- **Where:** at the front eye of a linear actuator. A round rod, 24 mm across, sits in a lever's fork with 31 mm between its flat cheeks. One of these parts fills the gap on each side.
- **Datum:** the point where the rod's axis and the pin's axis cross at right angles.
- **Sleeve:** a bronze sleeve, 13.05 mm outside, runs along the pin's axis to 15 mm each side. The part slips over it by hand and must not turn on the rod.
- **Cheek:** rubs on the outer face as the lever swings. That face lies 15 mm from the datum.
- **Load:** only the lever's light side float; the sleeve carries the thrust.
- **Room:** 20 mm round the pin's axis.
- **Care:** no regreasing in ten years, indoors.
- **Number:** 100,000 a year.

The cheek rubs for ten years without grease, so the material is sintered bronze, whose pores can hold oil. They must be filled with it after sintering, or the cheek rubs dry. Pressing gives the finished shape, with no cutting, which suits 100,000 a year.

The part is a ring, 22.5 mm outside, with a 13.2 mm bore that slips over the sleeve. Its inner side is hollowed to a radius of 12.03 mm, so it straddles the rod with 0.03 mm to spare and cannot turn.

Left whole, the saddle's two horns would run out to thin edges that powder fills badly. I cut them flat 7.2 mm from the rod's axis, where they are still 1.6 mm thick.

The outer face lies at 15 mm, flush with the sleeve, and leaves the fork 0.5 mm a side. Its rim is bevelled so that the cheek doesn't catch.

The model, in FreeCAD:

```python
"""Saddle bush. It slips over the sleeve; a tie wire keeps it on during shipping, and later the lever's fork."""

import FreeCAD as App
import Part
from FreeCAD import Vector

ROD_D = 24
EYE_W = 30
SADDLE_D = 22.5
SLEEVE_D = 13
SADDLE_BORE = SLEEVE_D + 0.2
SADDLE_R = ROD_D / 2 + 0.03
HORN = 7.2  # the saddle's horns end where powder still fills them

face = EYE_W / 2
body = Part.makeCylinder(SADDLE_D / 2, face - 0.3 - HORN, Vector(0, 0, HORN))
rim = Part.makeCone((SADDLE_D - 0.5) / 2, (SADDLE_D - 1.3) / 2, 0.3, Vector(0, 0, face - 0.3))
bore = Part.makeCylinder(SADDLE_BORE / 2, face + 1)

length = SADDLE_D + 2
cross_hole = Part.makeCylinder(SADDLE_R, length, Vector(0, 0, -length / 2))
cross_hole.rotate(Vector(0, 0, 0), Vector(0, 1, 0), 90)

bush = body.fuse(rim).cut(bore).cut(cross_hole)

result = bush
Part.show(result)
```
